- Internal gear for a two-stage planetary hip drive in a robot; it stands still while both stages run in it.
- Gearing: module 0.6, 20° pressure angle. Suns have 18 teeth, planets 27, on a 13.5 mm orbit, three to a stage.
- Datum: the inner end of the output bearing (55 outside), measured into the drive. Planets run at 3.2 to 12.2 and 20.7 to 29.7.
- Aluminium housing: 55 bore down to a shoulder at 2, then a 50 bore. It gets warm in use.
- In half of the drives that bore ends at 23. A motor case with a 50.1 bore follows and must be centred.
- A thrust disc lies at 30 and must not be clamped.
- Load: 444 N at each slow planet; 35 N m on the whole gear, in both directions.
- 80 a year, greased.

Both stages have a sun of 18 and planets of 27, so both need 18 + 2 x 27 = 72 ring teeth. One gear 29.8 mm long serves them both and keeps them on one axis. It stops 0.2 mm short of the thrust disc, which stays free.

I turn it from 42CrMo4 and shape the teeth straight through, since nothing closes the bore. The tips lie at 42.3 mm, which leaves 0.3 mm over the planets' roots. Behind the tooth roots, at 44.7 mm, the wall is still 2.7 mm, or 2.3 mm under the grooves of the knurl.

The outside is 50.06 mm, a press fit in the 50 mm bore. Aluminium grows more than steel when warm: at 60 °C above the workshop the bore gains 0.033 mm on the gear, and if it was bored 0.025 mm wide, only 0.002 mm of the fit is left. That can't be trusted with the 35 N m, so a straight knurl backs it up. It runs from 5 to 9 mm and is raised to 50.2 mm across; there it bites into the housing in every drive and stays clear of the motor case. Even in that warm, wide bore its 157 ridges reach 0.07 mm into the aluminium, and press on it with about 30 MPa, which it bears easily. I roll the knurl before I bore the ring, while the wall is too thick to give. A flange 54.8 mm across and 2 mm thick lands on the shoulder, and the output bearing clamps it there.

Where the housing ends early, the last 6.8 mm of the gear stand out and centre the motor case.

The part in CadQuery (millimetres):

```python
"""Hip ring gear."""

import math
import cadquery as cq


def sin(angle):
    return math.sin(math.radians(angle))


def cos(angle):
    return math.cos(math.radians(angle))


LEAD_IN = 0.4
RING_PRESS = 0.06
MODULE = 0.6
RING_TEETH = 72
BACKLASH = 0.04
STAGE = 15
RING_D = 50
RING_TIP_D = 42.3
RING_FLANGE, RING_PLAY = 2, 0.2  # the output bearing clamps the flange on a shoulder; the play leaves the thrust disc free
CROSS_OD = 55
RING_KNURL = (5, 9)  # from and to; it holds the ring when the aluminium round it is hot
KNURL_D, KNURL_RIDGES, KNURL_GROOVE = 50.2, 157, 0.6  # the ridges are 1 mm apart; each groove is the corner of a square with this side


def tooth_flanks(teeth, inner_d, outer_d, thinner):
    """For each involute tooth, the first on +x: its two flanks as three points each, anticlockwise."""
    pitch_r = MODULE * teeth / 2
    base_r = pitch_r * cos(20)

    def involute(r):
        pressure = math.acos(min(base_r / r, 1))
        return math.degrees(math.tan(pressure) - pressure)

    half = 90 / teeth - math.degrees(thinner / pitch_r) / 2 + involute(pitch_r)
    start = max(inner_d / 2, base_r)
    radii = (start, (start + outer_d / 2) / 2, outer_d / 2)
    return [[[(r * cos(360 * k / teeth + way * (half - involute(r))), r * sin(360 * k / teeth + way * (half - involute(r)))) for r in radii[::-way]] for way in (-1, 1)] for k in range(teeth)]


def toothed(plane, teeth, inner_d, outer_d, thinner):
    flanks = tooth_flanks(teeth, inner_d, outer_d, thinner)
    wheel = cq.Workplane(plane).moveTo(*flanks[-1][1][2])
    for rise, fall in flanks:
        wheel = wheel.lineTo(*rise[0]).threePointArc(rise[1], rise[2])
        wheel = wheel.lineTo(*fall[0]).threePointArc(fall[1], fall[2])
    return wheel.close()


stages = 2

length, flange, fit = stages * STAGE - RING_PLAY, CROSS_OD - 0.2, RING_D + RING_PRESS
low, high = RING_KNURL
ring = (
    cq.Workplane("XZ")
    .polyline([
        (RING_TIP_D / 2, 0),
        (flange / 2 - 0.3, 0),
        (flange / 2, 0.3),
        (flange / 2, RING_FLANGE),
        (fit / 2, RING_FLANGE),
        (fit / 2, low),
        (KNURL_D / 2, low),
        (KNURL_D / 2, high),
        (fit / 2, high),
        (fit / 2, length - LEAD_IN),
        (fit / 2 - LEAD_IN, length),
        (RING_TIP_D / 2, length),
    ])
    .close()
    .revolve(360, (0, 0, 0), (0, 1, 0))
)

# the knurl's grooves
grooves = (
    cq.Workplane("XY")
    .workplane(offset=low)
    .polarArray(KNURL_D / 2, 0, 360, KNURL_RIDGES)
    .polygon(4, KNURL_GROOVE * math.sqrt(2))
    .extrude(high - low)
)
ring = ring.cut(grooves)

ring = ring.cut(toothed("XY", RING_TEETH, RING_TIP_D - 0.1, MODULE * (RING_TEETH + 2.5), -BACKLASH).extrude(length))

result = ring
```
